- Under a carriage, a pinion and a greasing gear run on a toothed rack. Catch the grease that drips from them, and keep fingers out from the side away from the rack.
- Datum: the pinion's axis; x along the track, y toward the rack, depth down from the carriage's underside.
- Pinion: 82 mm across the teeth; its end screw reaches 64 mm deep.
- Greasing gear: 57 mm across, at x = 250, y = 13.
- The rack's teeth begin at y = 35.
- Bolted ears on the bed pass 79 mm deep.
- M6 screws come down through the carriage at x = -138, 145 and 283, all at y = -83. Between the first two a drive unit covers the deck.
- It is fitted after the gears, and its screws are undone from above.
- 60 a year.

The guard is a tray that hangs from the carriage, open toward the rack. One blank of 2 mm DC01 is laser-cut, and lip, back and both ends are folded up from the bottom. Paint keeps off rust.

Depth is tight. The outside of the floor is 70 mm down, 9 mm above the passing ears; its inside clears the pinion's screw by 4 mm. The floor is 380 mm long, past both gears, and 130 mm wide. It stops 3 mm short of the teeth.

A 26 mm lip along the top of the back lies against the carriage. Clinched M6 nuts in it take the screws, so nobody has to hold a nut below. The first screw lies beyond the tray's end, because the drive unit covers the deck above it. Lip and back therefore run on to it as a tail, only 40 mm high.

The ends are 59 mm high and stop 11 mm below the carriage. Reliefs of 5 mm at the corners keep the folds apart.

The model, in build123d:

```python
"""Gear guard, drawn where it sits on the track: the pinion's axis is at x = 200, y = 317.8, the carriage's underside at z = 1180, and z points up."""

from build123d import *

CLINCH_HOLE = 8.7
BEAM_TUBE = (160, 160, 8)
BEAM_Z = 1035
BEAM_TOP = BEAM_Z + BEAM_TUBE[1] / 2
GUIDE_H = 48
SEAT_T = 20
SEAT_Z = BEAM_TOP + SEAT_T
CARRIAGE_SEAT = 3
BLOCK_TOP = SEAT_Z + GUIDE_H
CARRIAGE_LOW = BLOCK_TOP - CARRIAGE_SEAT
GUARD_T, GUARD_XS, GUARD_YS, GUARD_LOW, GUARD_LIP, GUARD_RELIEF = 2, (120, 500), (220, 350), 1110, 26, 5  # drip tray round both gears
GUARD_BACK = [(GUARD_YS[0] + GUARD_LIP, CARRIAGE_LOW), (GUARD_YS[0], CARRIAGE_LOW), (GUARD_YS[0], GUARD_LOW), (GUARD_YS[1], GUARD_LOW)]
GUARD_TAIL = 48, GUARD_LOW + 30  # lip and back run on to this x, over this height, to a screw that is clear of the drive unit
GUARD_ENDS = [(GUARD_XS[0], CARRIAGE_LOW - 11), (GUARD_XS[0], GUARD_LOW), (GUARD_XS[1], GUARD_LOW), (GUARD_XS[1], CARRIAGE_LOW - 11)]
GUARD_SCREWS = [(x, GUARD_YS[0] + 15) for x in (62, 345, 483)]  # undone from above; the guard then draws out away from the rack, and along the track


class Bore(BasePartObject):
    """A stepped hole that runs down from its place: (diameter, depth), ...; point is the height of the drill's cone over its diameter."""

    def __init__(self, *steps, point=0, mode=Mode.SUBTRACT):
        rim, top = [(0, 0)], 0
        for d, depth in steps:
            rim, top = rim + [(d / 2, -top), (d / 2, -depth)], depth
        rim.append((0, -top - point * steps[-1][0]))
        super().__init__(Solid.revolve(Face(Wire.make_polygon([(r, 0, z) for r, z in rim])), 360, Axis.Z), mode=mode)


def outline(corners, plane=Plane.XY):
    """A face through corners (x, y) or (x, y, radius)."""
    area = sum(a[0] * b[1] - a[1] * b[0] for a, b in zip(corners, corners[1:] + corners[:1]))
    with BuildSketch(plane) as face:
        Polygon(*[c[:2] for c in (corners if area > 0 else corners[::-1])], align=None)
        for x, y, radius in (c for c in corners if len(c) > 2):
            fillet(face.vertices().sort_by_distance((x, y, 0))[0], radius)
    return face.sketch


def folded(path, thickness):
    """The section of a folded sheet whose outside follows the path, turning left; the inner bend radius is one thickness."""
    normals = [Vector(a[1] - b[1], b[0] - a[0]).normalized() for a, b in zip(path, path[1:])]
    inner = [Vector(*p) + (a + b) * (thickness / (1 + a.dot(b))) for p, a, b in zip(path, normals[:1] + normals, normals + normals[-1:])]
    bent = lambda points, radius: [tuple(p)[:2] + (radius,) * (0 < i < len(points) - 1) for i, p in enumerate(points)]
    return bent(path, 2 * thickness) + bent(inner[::-1], thickness)


with BuildPart() as guard:
    extrude(outline(folded(GUARD_BACK, GUARD_T), Plane.YZ.offset(GUARD_XS[0] + GUARD_RELIEF)), GUARD_XS[1] - GUARD_XS[0] - 2 * GUARD_RELIEF)
    extrude(outline(folded(GUARD_BACK[:2] + [(GUARD_YS[0], GUARD_TAIL[1])], GUARD_T), Plane.YZ.offset(GUARD_TAIL[0])), GUARD_XS[0] + GUARD_RELIEF - GUARD_TAIL[0])
    extrude(outline(folded(GUARD_ENDS, GUARD_T), Plane.XZ.offset(-GUARD_YS[1])), GUARD_YS[1] - GUARD_YS[0] - GUARD_RELIEF)
    with Locations(*[(x, y, CARRIAGE_LOW) for x, y in GUARD_SCREWS]):
        Bore((CLINCH_HOLE, GUARD_T))

result = guard.part
```
